This 696 mm backbone of a web-edge sensor positioner hangs on the machine, and two sensor heads slide along it. Depth counts from the mounting face, y from the near end, height from the lower edge.

- Guide rail 15 wide, 616 long: seat at depth 12, height 33; sixteen M3 at 40 pitch, centred.
- Head arms leave opposite the mounting face, at heights 53 to 59; their brackets pass at depth 65.
- Size 8 slot nuts at heights 65.5 and 86.5.
- Through the mounting face at height 33: drive spigot 18 at y 30; hub 10 at y 666, adjustable by 8.
- Controller on that face: M4 at y 30 and 190, heights 15 and 51; switch 5 at y 68, height 52.5; leads at y 82 and 97, height 49.5. Its motor's four M3 screws, at y 14.5 and 45.5, heights 17.5 and 48.5, are turned by a key through the face; its cover's four M4 screws, at y 9 and 213, heights 9.5 and 56.5, reach 1 mm into it.
- Energy chains 12 high above the arms, fixed at depth 15, height 88, by M3 at y 181, 191, 505 and 515; holders for the leads' couplings likewise at y 254 and 442. The leads come up to them at depth 22, y 283 and 413, in grommets for a hole of 12.
- Earth: M4 slot nut, 7.6 wide and 4 thick, in the mounting face at height 33.
- A rubber lip 1 thick shuts the arms' slot; it is glued on above the arms, at depth 47 to 52.
- 200 N on a head puts 42 N m on the rail.
- End plates follow this part.
- 240 a year.

Rail seat, slots, chamber and duct all run the full length, so one 6063-T6 extrusion gives them together. It is sawn, then the holes and openings are machined.

The section is 64 wide, which leaves 1 mm to the passing brackets, and 98 high. The drive chamber lies below, open toward the heads. Above it a hollow deck from 62 to 76 stiffens the section and carries the duct, which is also open on the heads' side for the moving chain ends.

The wall behind the rail is thickened to 12 mm, and a ledge 1.5 mm high aligns the rail. A small groove behind leaves 5.7 mm of wall for the M3 threads. They are the point to test: 42 N m over the rail's 7.5 mm half-width is 5.6 kN on the two or three nearest screws.

The hub's opening is a slot 10.2 wide with 8 mm of travel. Screw ports for the end plates are open grooves in the profile, tapped M4. The sawn ends are broken by 0.3 mm.

The model, in CadQuery:

```python
"""Beam. The mounting face is at x = 0 and depth runs toward -x; y counts from the near end, z from the lower edge."""

import math
import cadquery as cq

PITCH = {2.5: 0.45, 3: 0.5, 4: 0.7, 5: 0.8, 6: 1.0}
CLEAR = {2.5: 2.9, 3: 3.4, 4: 4.5, 5: 5.5, 6: 6.6}
BEAM_L, BEAM_W, BEAM_H, WALL, ROOF = 696, 64, 98, 2.3, 2
MID = BEAM_L / 2
DUCT_BACK, DUCT_FLOOR, SILL_TOP = -15, 76, 80.5
DECK_Z, DECK_SKIN, BACK_WALL, FLOOR = 62, 1.6, 3, 1.6
SLOT_ZS, SLOT_MOUTH, SLOT_LIP, SLOT_W, SLOT_DEPTH = (65.5, 86.5), 8.2, 2.2, 15, 11  # T-slots for size 8 slot nuts
AXIS_Z = 33  # height of rail, drive shaft, idler and the small side groove
GROOVE_MOUTH = 4.2
GROOVE_LIP = 1.8
GROOVE_W = 8
GROOVE_DEPTH = 6.3
RAIL_SEAT, LEDGE_H, LEDGE_ROOT = -12, 1.5, 2  # the rail lies against a ledge
PORT_R, PORT_MOUTH, PORT_THREAD = 3.8, 60, 11
BEAM_PORTS = [(-58, 7, 45), (-6.5, 7, 135), (-58, 70.5, -20), (-17.5, 70.5, 200)]  # x, z, and the way each port opens
PORT_SPOTS = [(x, z) for x, z, way in BEAM_PORTS]
LIP_X = -52.5
LIP_T = 1
LIP_FOOT = 6
DIE_R = 0.4
END_BREAK, CORNER_LEFT = 0.3, 3.5  # the sawn ends are chamfered, under the roof to this far from the duct's back
DECK_HOLE_X, DECK_HOLE_D, DECK_HOLE_Y = -22, 12, 283
DECK_HOLE_YS = (DECK_HOLE_Y, BEAM_L - DECK_HOLE_Y)
KEY_WAY_D = 7  # a key reaches the motor's screws through the back wall
TIP_ROOM_D, TIP_ROOM_DEPTH = 5, 1.6  # for the tips of the cover's screws
RAIL_W = 15
RAIL_PITCH = 40
RAIL_HOLES = 16
RAIL_YS = [(k - (RAIL_HOLES - 1) / 2) * RAIL_PITCH for k in range(RAIL_HOLES)]
TRAVEL_OUT = -5
CARRIAGE_Y = 73
MAGNET_Z = 19.5
DRIVE_Y = 30
IDLER_Y = BEAM_L - DRIVE_Y
NOSE_D = 18
MOTOR_HOLES = 31
MOTOR_SPOTS = [(y, z) for y in (-MOTOR_HOLES / 2, MOTOR_HOLES / 2) for z in (-MOTOR_HOLES / 2, MOTOR_HOLES / 2)]
CAP_HUB_D = 10
TENSION_TRAVEL = 8
CHAIN_Z = 88
ANCHOR_HOLE_YS = (-5, 5)
ANCHOR_Y = 186
LEAD_YS = (82, 97)
LEAD_Z = 49.5
LEAD_HOLE = 10
HOLDER_Y = 254
BOX_Y = 111
BOX_PORTS = [(y, z) for y in (-102, 102) for z in (-23.5, 23.5)]  # the controller cover's screws, from the controller's middle
BASE_SPOTS = [(y, z) for y in (DRIVE_Y, 190) for z in (15, 51)]  # the M4 screws that hold the controller
SWITCH_Y = CARRIAGE_Y + TRAVEL_OUT
SWITCH_Z = AXIS_Z + MAGNET_Z
SWITCH_D = 5
BASE_MOTOR = [(DRIVE_Y + y, AXIS_Z + z) for y, z in MOTOR_SPOTS]
BASE_SWITCH, BASE_LEADS = [(SWITCH_Y, SWITCH_Z)], [(y, LEAD_Z) for y in LEAD_YS]


def core(size):
    return size - PITCH[size]


def hole(x, spots, d, depth):
    """Drills at the spots (y, z), from the face at x toward -x."""
    return cq.Workplane("YZ", origin=(x, 0, 0)).pushPoints(spots).circle(d / 2).extrude(-depth)


def span(section, u0, u1, v0, v1, mode="a"):
    """A rectangle between its four sides."""
    section.push([((u0 + u1) / 2, (v0 + v1) / 2)]).rect(abs(u1 - u0), abs(v1 - v0), mode=mode).reset()


def discs(section, spots, d, mode="a"):
    section.push(spots).circle(d / 2, mode=mode).reset()


def open_port(section, u, v, way, size, reach):
    """An extruded screw port at the tap's core size, open toward one side."""
    discs(section, [(u, v)], core(size), "s")
    turns = [math.radians(way + side * PORT_MOUTH / 2) for side in (-1, 1)]
    section.polygon([(u, v), *[(u + reach * math.cos(t), v + reach * math.sin(t)) for t in turns], (u, v)], mode="s")


def corners(section):
    """Selects the sketch's sharp vertices."""
    ends = []
    for face in section:
        for edge in face.Edges():
            ends.append((edge.startPoint(), edge.tangentAt(0)))
            ends.append((edge.endPoint(), edge.tangentAt(1) * -1))

    def sharp(vertex):
        ways = [way for spot, way in ends if (spot - vertex.Center()).Length < 1e-4]
        return ways[0].getAngle(ways[1] * -1) > math.radians(10)

    return section.vertices().filter(sharp)


def beam_section():
    deck_top, rail_z = DUCT_FLOOR - DECK_SKIN, AXIS_Z - RAIL_W / 2
    column_x, column_z = -SLOT_DEPTH - WALL, SLOT_ZS[0] - SLOT_W / 2 - WALL
    section = cq.Sketch()
    span(section, -WALL, 0, 0, BEAM_H)
    span(section, -BACK_WALL, 0, 0, column_z)
    span(section, -BEAM_W, 0, 0, FLOOR)
    span(section, -BEAM_W, 0, BEAM_H - ROOF, BEAM_H)
    span(section, DUCT_BACK, 0, deck_top, BEAM_H)
    span(section, column_x, 0, column_z, DUCT_FLOOR)
    span(section, -BEAM_W, 0, DECK_Z, DUCT_FLOOR)
    span(section, -BEAM_W, -BEAM_W + WALL, DECK_Z, SILL_TOP)
    span(section, -BEAM_W + WALL, column_x, DECK_Z + DECK_SKIN, deck_top, mode="s")
    span(section, RAIL_SEAT, 0, rail_z, rail_z + RAIL_W)
    span(section, RAIL_SEAT - LEDGE_H, RAIL_SEAT + LEDGE_ROOT, rail_z - WALL, rail_z)
    span(section, LIP_X + LIP_FOOT, LIP_X + LIP_FOOT + DECK_SKIN, DECK_Z - LIP_T, DECK_Z)  # a rib that the slot lip is laid against
    section.clean()
    # screw ports for the end plates, each tied to the walls beside it
    (x0, z0), (x1, z1), (x2, z2), (x3, z3) = PORT_SPOTS
    discs(section, PORT_SPOTS, 2 * PORT_R)
    span(section, x0 - PORT_R, x0 + PORT_R, 0, z0)
    span(section, -BEAM_W, x0, 0, WALL)
    span(section, x1 - PORT_R, 0, 0, z1)
    span(section, x1, 0, 0, z1 + PORT_R)
    span(section, -BEAM_W, x2, z2 - PORT_R, DUCT_FLOOR)
    span(section, -BEAM_W, x2 + PORT_R, z2, DUCT_FLOOR)
    span(section, x3, 0, z3 - PORT_R, DUCT_FLOOR)
    span(section, x3 - PORT_R, 0, z3, DUCT_FLOOR)
    section.clean()
    for x, z, way in BEAM_PORTS:
        open_port(section, x, z, way, 4, PORT_R + 1)
    for z in SLOT_ZS:
        span(section, -SLOT_LIP, 0, z - SLOT_MOUTH / 2, z + SLOT_MOUTH / 2, mode="s")
        span(section, -SLOT_DEPTH, -SLOT_LIP, z - SLOT_W / 2, z + SLOT_W / 2, mode="s")
    span(section, -GROOVE_LIP, 0, AXIS_Z - GROOVE_MOUTH / 2, AXIS_Z + GROOVE_MOUTH / 2, mode="s")
    span(section, -GROOVE_DEPTH, -GROOVE_LIP, AXIS_Z - GROOVE_W / 2, AXIS_Z + GROOVE_W / 2, mode="s")
    section.clean()
    return corners(section).fillet(DIE_R).reset()


DUCT_SPOTS = [(y, CHAIN_Z) for near in (*[ANCHOR_Y + dy for dy in ANCHOR_HOLE_YS], HOLDER_Y) for y in (near, BEAM_L - near)]
RAIL_SPOTS = [(MID + y, AXIS_Z) for y in RAIL_YS]
BOTTOM_EDGE, ROOF_EDGE = [((-BEAM_W, z), (0, z)) for z in (0, BEAM_H)]
SLOT_SIDE_EDGE, SENSOR_SIDE_EDGE = [((x, 0), (x, BEAM_H)) for x in (0, -BEAM_W)]
CEILING_EDGE = ((-BEAM_W, BEAM_H - ROOF), (DUCT_BACK - CORNER_LEFT, BEAM_H - ROOF))
SILL_EDGE = ((-BEAM_W, SILL_TOP), (WALL - BEAM_W, SILL_TOP))
DUCT_BACK_EDGE = ((DUCT_BACK, DUCT_FLOOR + DIE_R), (DUCT_BACK, BEAM_H - ROOF - DIE_R))
SILL_INNER_EDGE = ((WALL - BEAM_W, DUCT_FLOOR + DIE_R), (WALL - BEAM_W, SILL_TOP))
SLOT_FLANKS = [(SLOT_MOUTH, -SLOT_LIP, 0), (SLOT_W, DIE_R - SLOT_DEPTH, -SLOT_LIP - DIE_R)]  # width, from x, to x
SLOT_EDGES = [((x0, z + side * w / 2), (x1, z + side * w / 2)) for z in SLOT_ZS for w, x0, x1 in SLOT_FLANKS for side in (-1, 1)]
UPPER_SLOT_EDGES = [((x, SLOT_ZS[1] - SLOT_W / 2 + DIE_R), (x, SLOT_ZS[1] + SLOT_W / 2 - DIE_R)) for x in (-SLOT_DEPTH, -SLOT_LIP)]  # the end plates stand before the lower slot's back
BROKEN_EDGES = [BOTTOM_EDGE, ROOF_EDGE, SLOT_SIDE_EDGE, SENSOR_SIDE_EDGE, CEILING_EDGE, DUCT_BACK_EDGE, SILL_EDGE, SILL_INNER_EDGE, *SLOT_EDGES, *UPPER_SLOT_EDGES]

beam = (
    cq.Workplane("XZ")
    .placeSketch(beam_section())
    .extrude(-BEAM_L)
    .cut(hole(0, [(DRIVE_Y, AXIS_Z)], NOSE_D, LEDGE_H - RAIL_SEAT))
    .cut(
        cq.Workplane("YZ")
        .center(IDLER_Y, AXIS_Z)
        .slot2D(TENSION_TRAVEL + CAP_HUB_D + 0.2, CAP_HUB_D + 0.2)
        .extrude(RAIL_SEAT)
    )
    .cut(hole(0, BASE_SPOTS, CLEAR[4], BACK_WALL))
    .cut(hole(0, BASE_MOTOR, KEY_WAY_D, BACK_WALL))
    .cut(hole(0, BASE_SWITCH, SWITCH_D + 1, BACK_WALL))
    .cut(hole(0, BASE_LEADS, LEAD_HOLE, BACK_WALL))
    .cut(hole(0, [(BOX_Y + y, AXIS_Z + z) for y, z in BOX_PORTS], TIP_ROOM_D, TIP_ROOM_DEPTH))
    .cut(hole(-SLOT_DEPTH, DUCT_SPOTS, 3, -DUCT_BACK - SLOT_DEPTH))
    .cut(hole(-GROOVE_DEPTH, RAIL_SPOTS, 3, -RAIL_SEAT - GROOVE_DEPTH))
    .cut(cq.Workplane("XY").pushPoints([(DECK_HOLE_X, y) for y in DECK_HOLE_YS]).circle(DECK_HOLE_D / 2).extrude(DUCT_FLOOR))
    .cut(cq.Workplane("XZ").pushPoints(PORT_SPOTS).circle(4 / 2).extrude(-PORT_THREAD))
    .cut(cq.Workplane("XZ", origin=(0, BEAM_L, 0)).pushPoints(PORT_SPOTS).circle(4 / 2).extrude(PORT_THREAD))
)
for (x0, z0), (x1, z1) in BROKEN_EDGES:
    run = cq.Vector(x1 - x0, 0, z1 - z0)
    beam = beam.cut(
        cq.Workplane(cq.Plane((x0, 0, z0), (0, 1, 0), run))
        .pushPoints([(0, 0), (BEAM_L, 0)])
        .polygon(4, 2 * END_BREAK)
        .extrude(run.Length)
    )

result = beam
```
